At the front of a small self-driving car built from pin-joined beams on an 8 mm grid, one piece must carry the brackets of two distance sensors, 100,000 times a year. Taking the midpoint between its two lower joints as datum, with x to the rear and y across, upright pins come from below at x 0, y ±8 mm, and each bracket lies on top with pins at y ±16 mm, x 0 and x -16 mm; the joint planes below and above are 8 mm apart, pin holes are 4.9 mm with 6.2 x 0.8 mm counterbores, and a gear turns 4.1 mm behind the datum. The car is used indoors, and the worst load is a 10 N push to the rear on a sensor head 66 mm from the middle.

Six joints lie on a U, so the piece is a U-shaped beam: a cross member at x 0 and two legs forward. A single piece keeps both brackets square to each other.

It is injection moulded in ABS, parted at half height, with 0.6 degrees of draft each way. All nine holes, one at each grid point, run along the pull, so the mould needs no slides.

The beam is 7.4 mm wide, which leaves 0.4 mm to the gear, and 7.8 mm high, which leaves 0.1 mm to each joint plane. Between the holes it is cored 3 mm deep from both faces, leaving a 1.8 mm web, so that no thick lump sinks or slows the cycle.

The push bends the cross member most at a lower pin, 58 mm from the load: 580 N mm. The section through the hole has a modulus of about 46 mm³, so a push level with the frame gives 13 MPa, about a third of what ABS bears. A higher push adds twist, which is to be tested.

The model, in build123d:

```python
"""Nose frame.

The origin lies at half height, midway between the front holes of the legs:
16 mm ahead of the brief's datum, and 4 mm above the lower joint plane.
"""

import math
from build123d import *

M = 8
BEAM_W, BEAM_T = 7.4, 7.8
HOLE_D, CBORE_D, CBORE_DEPTH = 4.9, 6.2, 0.8
POCKET_W, POCKET_RING, POCKET_DEPTH = 5.2, 7.3, 3
DRAFT = 0.6
SIDES = (-1, 1)
X = (1, 0, 0)
Z = (0, 0, 1)


def span(x0, x1, y0, y1, r=0):
    with BuildSketch() as s:
        with Locations(((x0 + x1) / 2, (y0 + y1) / 2)):
            Rectangle(abs(x1 - x0), abs(y1 - y0))
        if r:
            fillet(s.vertices(), r)
    return s.sketch


def rect(w, h, r=0, at=(0, 0)):
    return span(at[0] - w / 2, at[0] + w / 2, at[1] - h / 2, at[1] + h / 2, r)


def discs(d, spots=((0, 0),)):
    with BuildSketch() as s:
        with Locations(*spots):
            Circle(d / 2)
    return s.sketch


def polygon(points, r=0):
    with BuildSketch() as s:
        with BuildLine():
            Polyline(*points, close=True)
        make_face()
        if r:
            fillet(s.vertices(), r)
    return s.sketch if s.face().normal_at().Z > 0 else Sketch([-s.face()])


def strip(a, b, d):
    with BuildSketch() as s:
        SlotCenterPoint(((a[0] + b[0]) / 2, (a[1] + b[1]) / 2), b, d)
    return s.sketch


def pad(outline, z0, z1, draft=0, plane=Plane.XY, mode=Mode.ADD):
    """Extrudes the outline from height z0 to z1; with draft it narrows toward z1."""
    solid = extrude(outline, abs(z1 - z0), taper=draft, mode=Mode.PRIVATE)
    solid = plane.offset(z0).location * (solid if z1 > z0 else solid.mirror(Plane.XY))
    if mode != Mode.PRIVATE:
        add(solid, mode=mode)
    return solid


def pad_both(outline, thickness, plane=Plane.XY):
    """Extrudes to both sides of a parting plane, with draft."""
    for side in SIDES:
        pad(outline, 0, side * thickness / 2, DRAFT, plane)


def turned(profile, places=(Location(),), mode=Mode.ADD):
    """Revolves (radius, height) points, or a sketch of them, about z at each place."""
    sketch = profile if isinstance(profile, Sketch) else polygon(profile)
    solid = revolve(Plane.XZ * sketch, Axis.Z, mode=Mode.PRIVATE)
    add([place * solid for place in places], mode=mode)


def at(point, axis=Z, along=X):
    """A place with its z on axis and its x along."""
    return Location(Plane(origin=point, x_dir=along, z_dir=axis))


def pin_holes(places, far_cbore=True):
    """Pin holes about the middle of a module, narrowest at the parting: counterbored on both sides, or on the +z side only."""
    r, big, step, lean = HOLE_D / 2, CBORE_D / 2, BEAM_T / 2 - CBORE_DEPTH, math.tan(math.radians(DRAFT))
    mouth = [(0, M / 2), (big, M / 2), (big - lean, step), (r + lean * step + (0 if far_cbore else 0.02), step)]
    far = [(r, 0), *((x, -z) for x, z in reversed(mouth))] if far_cbore else [(r - 0.02, -M / 2), (0, -M / 2)]
    turned(mouth + far, places, Mode.SUBTRACT)


def waist():
    """The core between two holes that lie along x."""
    return rect(M - 3.4, POCKET_W) - discs(POCKET_RING, [(-M / 2, 0), (M / 2, 0)])


def beam(*corners):
    """A beam through corners given in modules: a hole at each module, cored from both faces between the holes."""
    holes = [Vector(corners[0]) * M]
    for a, b in zip(corners, corners[1:]):
        way = Vector(b) - Vector(a)
        holes += [holes[-1] + way * M * k / int(way.length) for k in range(1, int(way.length) + 1)]
    outline = Sketch() + [strip((a[0] * M, a[1] * M), (b[0] * M, b[1] * M), BEAM_W) for a, b in zip(corners, corners[1:])]
    with BuildPart() as part:
        pad_both(outline, BEAM_T)
        pin_holes([Pos(h) for h in holes])
        cores = [pad(waist(), side * BEAM_T / 2, side * (BEAM_T / 2 - POCKET_DEPTH), DRAFT, mode=Mode.PRIVATE) for side in SIDES]
        add([at((a + b) / 2, Z, b - a) * core for a, b in zip(holes, holes[1:]) for core in cores], mode=Mode.SUBTRACT)
    return part.part


result = beam((0, -2), (2, -2), (2, 2), (0, 2))
```
